Each end of a 5 mm pitch round-tooth belt, 75 mm wide, has to be anchored in a beam and be adjustable by at least 5 mm; with two ends an axis, that is 2,000 parts a year. Depths are from the floor of the beam's side channel, which is 79 mm high and 16 mm deep, with a central keyway 16 mm wide and 3 mm deep. The belt's pitch line runs at 11.83 mm, its last tooth is centred 71.2 mm from the beam's end before any take-up, and a 44 x 75 x 3 mm plate, held by six M3 screws in two rows 25 mm apart, three to a row at 27 mm, presses on its back. An M8 tension screw comes through the beam's end plate at 6 mm depth on the channel's middle line. Two M6 threads in the keyway's floor, 13 mm apart on the same line and centred 46.5 mm from the beam's end, are there for locking. The pull swings up to 2,400 N and nothing may stand out of the channel.

Tensioning and holding are separate jobs here. The M8 screw draws the clamp outward in a thread 25 mm deep; two M6 screws then lock it to the beam, so the swinging load passes by friction. At 9 N m each presses with about 9 / (0.2 × 0.006) = 7,500 N; at a friction of 0.2 the two hold 3,000 N.

The M6 screws stand in one slot, long enough for 6 mm of take-up and 3 mm of slack. A recess 8 mm deep sinks their heads and washers below the beam's side.

Nine gaps grip the belt, 2,400 / 9 = 267 N a tooth. The M3 threads start 2.5 mm under the lands, so that tapping does not spoil the gaps.

The body is 107 mm long and 78 high, with a 15.6 mm key that keeps it straight as it slides. I mill it from 6061-T6 flat bar; a ball cutter forms the round gaps.

The model, in CadQuery:

```python
"""Belt clamp. Its nose ends on x = 0, its back lies on y = 0, and its teeth follow toward +x."""

import cadquery as cq

PITCH = {3: 0.5, 5: 0.8, 6: 1, 8: 1.25}
TAP_DRILL = {3: 2.5, 5: 4.2, 6: 5, 8: 6.8}
CLEARANCE = {3: 3.4, 5: 5.5, 6: 6.6, 8: 9}
EDGE = 0.5  # broken edges and lead-ins
PROFILE_W = 90
CHANNEL_Y = 29
KEYWAY_Y, KEYWAY_H = 26, 16  # guides the belt clamps
BELT_PITCH = 5
BELT_BACK, BELT_LAND = 1.17, 0.57  # back and land, from the pitch line
GROOVE_TOOTH = [(1.85, 0), (1.55, 1.05), (0, 2.16)]  # half the gap for a belt tooth: mouth, flank's end and tip; along, below the land
ROLLER_D, ROLLER_Y = 84, 84
BEND_R = ROLLER_D / 2 + BELT_BACK
BELT_Y = ROLLER_Y - BEND_R  # pitch line along the beam
CLAMP_H, CLAMP_NOSE, CLAMP_TEETH, CLAMP_PLAY = 78, 62, 9, 0.4
CLAMP_L = CLAMP_NOSE + CLAMP_TEETH * BELT_PITCH
CLAMP_LAND = BELT_Y - BELT_LAND - CHANNEL_Y
CLAMP_RELIEF_D, CLAMP_RELIEF_DEEP, CLAMP_THREAD = 4, 2.5, 9  # the M3 threads start under the teeth
CLAMP_KEY_H, CLAMP_KEY_T = KEYWAY_H - CLAMP_PLAY, CHANNEL_Y - KEYWAY_Y - EDGE
CLAMP_SCREWS = [(x, z) for x in (-12.5, 12.5) for z in (-27, 0, 27)]
TENSION_Y = 35
TENSION_THREAD = 25
LOCK_PITCH = 13
LOCK_SLOT_X, LOCK_TRAVEL = 41.5, 9  # the slot's middle from the nose's end; 3 of slack and 6 of take-up
LOCK_RECESS_W, LOCK_RECESS_DEEP = 13, 8


def tapped(body, plane, size, depth):
    """A blind thread at the plane's origin, with its core hole three pitches deeper."""
    body = body.copyWorkplane(plane).pushPoints([(0, 0)]).hole(size, depth)
    return body.copyWorkplane(plane).pushPoints([(0, 0)]).hole(TAP_DRILL[size], depth + 3 * PITCH[size])


def tooth_points(form, place):
    """Five points round one tooth or gap; place(along, depth) lays them out."""
    return [place(-u, depth) for u, depth in form] + [place(u, depth) for u, depth in form[1::-1]]


def lock_slot(width, depth):
    """Along the belt clamp's nose, from its outside."""
    outside = cq.Workplane("XZ", origin=(LOCK_SLOT_X, PROFILE_W / 2 - CHANNEL_Y, 0))
    return outside.slot2D(LOCK_PITCH + LOCK_TRAVEL + width, width).extrude(depth)


clamp = (
    cq.Workplane("XY")
    .box(CLAMP_L, PROFILE_W / 2 - CHANNEL_Y, CLAMP_H, centered=(False, False, True))
    .edges("|X and <Y")
    .chamfer(EDGE)
)
key = (
    cq.Workplane("XY")
    .box(CLAMP_L, CLAMP_KEY_T, CLAMP_KEY_H, centered=(False, False, True))
    .translate((0, -CLAMP_KEY_T, 0))
)
clamp = clamp.union(key)

teeth = cq.Workplane("XY").moveTo(CLAMP_NOSE, CLAMP_LAND)
for k in range(CLAMP_TEETH):
    a, b, tip, c, d = tooth_points(
        GROOVE_TOOTH, lambda u, depth: (CLAMP_NOSE + (k + 0.5) * BELT_PITCH + u, CLAMP_LAND - depth)
    )
    teeth = teeth.lineTo(*a).lineTo(*b).threePointArc(tip, c).lineTo(*d)
teeth = (
    teeth.lineTo(CLAMP_L, CLAMP_LAND)
    .lineTo(CLAMP_L, PROFILE_W)
    .lineTo(CLAMP_NOSE, PROFILE_W)
    .close()
    .extrude(CLAMP_H, both=True)
)
clamp = clamp.cut(teeth)

land = cq.Workplane("ZX", origin=((CLAMP_NOSE + CLAMP_L) / 2, CLAMP_LAND, 0))
screws = [(z, x) for x, z in CLAMP_SCREWS]
clamp = clamp.copyWorkplane(land).pushPoints(screws).hole(TAP_DRILL[3])
clamp = (
    clamp.copyWorkplane(land)
    .pushPoints(screws)
    .cboreHole(3, CLAMP_RELIEF_D, CLAMP_RELIEF_DEEP, CLAMP_THREAD)
)

clamp = tapped(clamp, cq.Workplane("ZY", origin=(0, TENSION_Y - CHANNEL_Y, 0)), 8, TENSION_THREAD)

clamp = clamp.cut(lock_slot(LOCK_RECESS_W, LOCK_RECESS_DEEP))
clamp = clamp.cut(lock_slot(CLEARANCE[6], PROFILE_W / 2 - KEYWAY_Y))

result = clamp
```
